Two parallel shafts in a robot's wrist stand 116 mm apart, each with a gear of 22 teeth, module 2, and this part links them from a fixed pin midway between, passing up to 14.3 N·m from one gear to the other while they turn at 4100 rpm. Measured from the gear room's floor, both gears' teeth span 2 to 14 mm; the pin is 12 mm thick with a 15 mm shoulder up to 2 mm, and carries two ball bearings of 12 × 24 × 6 mm side by side from that shoulder, their inner rings held by an end washer. The room is greased and sealed, and 300 pieces are needed a year.

Each centre distance is 58 mm, so the gear has 36 teeth of module 2: (22 + 36) × 2 / 2 = 58. It turns at about 2500 rpm.

The two tooth forces add up on the pin, 2 × 14.3 / 0.022 = 1300 N. The bearings therefore sit right inside the toothed rim, where that force passes straight through them without tilting the gear.

Their outer rings are pressed into a 24 mm bore. It ends at a lip 1 mm thick with a 21 mm opening, which stops the lower ring and clears the pin's shoulder by 3 mm. The lip makes the gear 13 mm wide in all and leaves 1 mm above the floor. The top is flush with the bearings.

The teeth are loaded on both flanks in every turn, so I hob them in 16MnCr5 and case-harden them. The bearing seat is ground after hardening, for a true press fit.

The model, in build123d:

```python
"""Idler gear. z = 0 is the top of the pin's shoulder, 2 mm above the gear room's floor; z points away from the floor."""

import math
from build123d import *

CHAMFER = 0.5  # lead-in on every seat and turned edge
TIGHT = 0.012  # comes off the bore into which the bearings are pressed
TRANSFER_MODULE = 2
IDLER_TEETH = 36
TRANSFER_FACE = 12
BEARINGS = {"6005": (25, 47, 12), "6208": (40, 80, 18), "6804": (20, 32, 7), "6808": (40, 52, 7), "6812": (60, 78, 10), "6901": (12, 24, 6)}


def up(z):
    return Pos(0, 0, z)


def polar(r, angle):
    return r * math.cos(math.radians(angle)), r * math.sin(math.radians(angle))


def outline(points):
    """A wire through (x, y) corners; a third number rounds that corner."""
    spots, stations = [Vector(p[0], p[1]) for p in points], []
    for k, p in enumerate(points):
        here, r = spots[k], p[2] if len(p) > 2 else 0
        a, b = (spots[k - 1] - here).normalized(), (spots[(k + 1) % len(spots)] - here).normalized()
        half = math.radians(a.get_angle(b)) / 2
        leg = r / math.tan(half) if r else 0
        stations.append((here + a * leg, here + (a + b).normalized() * (r / math.sin(half) - r) if r else None, here + b * leg))
    edges = []
    for (start, middle, end), following in zip(stations, stations[1:] + stations[:1]):
        if middle is not None:
            edges.append(Edge.make_three_point_arc(start, middle, end))
        if (following[0] - end).length > 1e-6:
            edges.append(Edge.make_line(end, following[0]))
    return Wire(edges)


def spin(section, place=Location(), mode=Mode.ADD):
    """Revolves an (r, z) section about z of that place."""
    revolve(Face(outline(section)).moved(place * Location(Plane.XZ)), Axis(place.position, Plane(place).z_dir), mode=mode)


def stepped(outside, inside=None, chamfer=CHAMFER):
    """The section of a turned piece. outside, inside: z, diameter, z, diameter, ... z from the bottom up. Outer corners are chamfered, a low step over its whole height."""
    def contour(steps):
        return [(steps[k] / 2, steps[k + side]) for k in range(1, len(steps), 2) for side in (-1, 1)]

    points, section = contour(outside) + contour(inside or (outside[0], 0, outside[-1]))[::-1], []
    for before, here, after in zip(points[-1:] + points, points, points[1:] + points[:1]):
        a, b = Vector(before) - Vector(here), Vector(after) - Vector(here)
        step = abs(a.X + b.X)
        c = step if step < 1.15 * chamfer else min(chamfer, 0.4 * a.length, 0.4 * b.length)
        if here[0] and c and b.cross(a).Z > 0:
            section += [tuple(Vector(here) + way.normalized() * c)[:2] for way in (a, b)]
        else:
            section.append(here)
    return [p for p, following in zip(section, section[1:] + section[:1]) if math.dist(p, following) > 1e-6]


BACKLASH, HOB_TIP = 0.06, 0.38  # in modules


def toothed(module, teeth, backlash=BACKLASH):
    """The outline of a 20 degree involute gear with a hobbed root; a tooth lies on +x."""
    angle, pitch = math.radians(20), module * teeth / 2
    base, tip, corner = pitch * math.cos(angle), pitch + 1.02 * module, HOB_TIP * module
    half = (math.pi / 2 - backlash) * module / 2
    sink = 1.25 * module - corner
    shift = half + sink * math.tan(angle) + corner / math.cos(angle)
    flank = []
    for k in (0, 0.75, 1):
        lean = (math.pi / 2 - angle) * k
        x, y = sink * math.tan(lean) + corner * math.sin(lean), pitch - sink - corner * math.cos(lean)
        flank.append((math.hypot(x, y), (shift + sink * math.tan(lean)) / pitch - math.atan2(x, y)))
    start = flank[-1][0]
    for k in (0.45, 1):
        r = start + (tip - start) * k
        pressure = math.acos(base / r)
        flank.append((r, half / pitch + math.tan(angle) - angle - math.tan(pressure) + pressure))
    edges, step = [], 360 / teeth
    for k in range(teeth):
        rising = [polar(r, k * step - math.degrees(a)) for r, a in flank]
        falling = [polar(r, k * step + math.degrees(a)) for r, a in reversed(flank)]
        following = polar(flank[0][0], (k + 1) * step - math.degrees(flank[0][1]))
        points = [*rising, polar(tip, k * step), *falling]
        edges += [*(Edge.make_three_point_arc(*points[n:n + 3]) for n in range(0, 10, 2)), Edge.make_line(falling[-1], following)]
    return Wire(edges)


def hob(module, teeth, z0, z1):
    """Cuts the teeth into a blank."""
    gaps = Face(Wire.make_circle(module * (teeth + 6) / 2), [toothed(module, teeth)])
    extrude(gaps.moved(up(z0)), z1 - z0, dir=(0, 0, 1), mode=Mode.SUBTRACT)


def tip_d(module, teeth):
    return module * (teeth + 2)


IDLER_STEPS = (-1, tip_d(TRANSFER_MODULE, IDLER_TEETH), TRANSFER_FACE), (-1, 21, 0, BEARINGS["6901"][1] - TIGHT, TRANSFER_FACE)

with BuildPart() as part:
    spin(stepped(*IDLER_STEPS))
    hob(TRANSFER_MODULE, IDLER_TEETH, -1, TRANSFER_FACE)

result = part.part
```
